Please design the shaft of a drone's direct-drive rotor motor, 4,000 a year. Heights are from the underside of the lower bearing, upward.

- Two 6002 bearings, bore 15 mm, at 0 to 9 and 40 to 49. Their outer rings are already pressed into the housing, and a shoulder stops the lower one from rising.
- A rotating cap with a 15 mm bore, from 50 to 64. A wave spring between it and the upper bearing pushes with 45 N.
- A plate with a 20 mm bore, screwed on the cap from 64 to 72, which the shaft must centre.
- A fixed deck at -5. The housing is screwed on it once the shaft is in, and comes off it for a bearing change.

The cap with its shaft goes in from above, and must come out again for a bearing change. Motor torque goes from cap to plate, not through the shaft. The rotor lifts the cap with up to 250 N at 2,100 rpm. Rain and wash water get in.

Strength hardly matters here: 250 N of lift and 45 N of spring over the 14.3 mm groove give about 2 MPa. The bearings fix the diameter, and the fits do the work, so I turn the shaft in 303 stainless, which machines well and bears damp, and grind the seats.

Through both bearings it is 15 g5, so it slides in and out of rings that are already pressed home. Above 51 mm it grows to 15.04 mm, a press fit in the cap.

The head is 19.96 mm across and 5 mm high. Its underside rests on the cap and takes the lift; its rim centres the plate.

At the bottom a groove 1.1 mm wide takes a 15 × 1 circlip under the lower bearing. Lift passes from it through the bearing to the housing's shoulder, and the wave spring preloads both bearings against it. The shaft ends at -4 mm, 1 mm clear of the deck.

The part in CadQuery (millimetres):

```python
"""Motor shaft. Slides through the bearings, which a wave spring preloads against its circlip; its head takes the thrust and centres the hub plate.
The underside of the lower bearing is at z = 32, so heights here are 32 more than in the brief."""

import cadquery as cq

DECK_Z = 27
STATOR_Z = 48
STATOR_H = 33
SHAFT_D = 15
BEARINGS_Z = (32, 72)
PRESS = 0.04
CIRCLIP_D = 14.3
CIRCLIP_T = 1
HUB_Z = 96

STATOR_TOP = STATOR_Z + STATOR_H
SHAFT_R, SHAFT_HEAD_R, SHAFT_END, CLIP_GROOVE = (SHAFT_D - 0.01) / 2, 10, DECK_Z + 1, BEARINGS_Z[0] - CIRCLIP_T - 0.1  # 15 g5
SHAFT = [(0, SHAFT_END), (SHAFT_R - 0.5, SHAFT_END), (SHAFT_R, SHAFT_END + 0.5), (SHAFT_R, CLIP_GROOVE), (CIRCLIP_D / 2, CLIP_GROOVE), (CIRCLIP_D / 2, BEARINGS_Z[0]), (SHAFT_R, BEARINGS_Z[0]),
         (SHAFT_R, STATOR_TOP + 1), ((SHAFT_D + PRESS) / 2, STATOR_TOP + 2), ((SHAFT_D + PRESS) / 2, HUB_Z), (SHAFT_HEAD_R - 0.02, HUB_Z),
         (SHAFT_HEAD_R - 0.02, HUB_Z + 4.5), (SHAFT_HEAD_R - 0.5, HUB_Z + 5), (0, HUB_Z + 5)]

result = cq.Workplane("XZ").polyline(SHAFT).close().revolve(360, (0, 0, 0), (0, 1, 0))
```
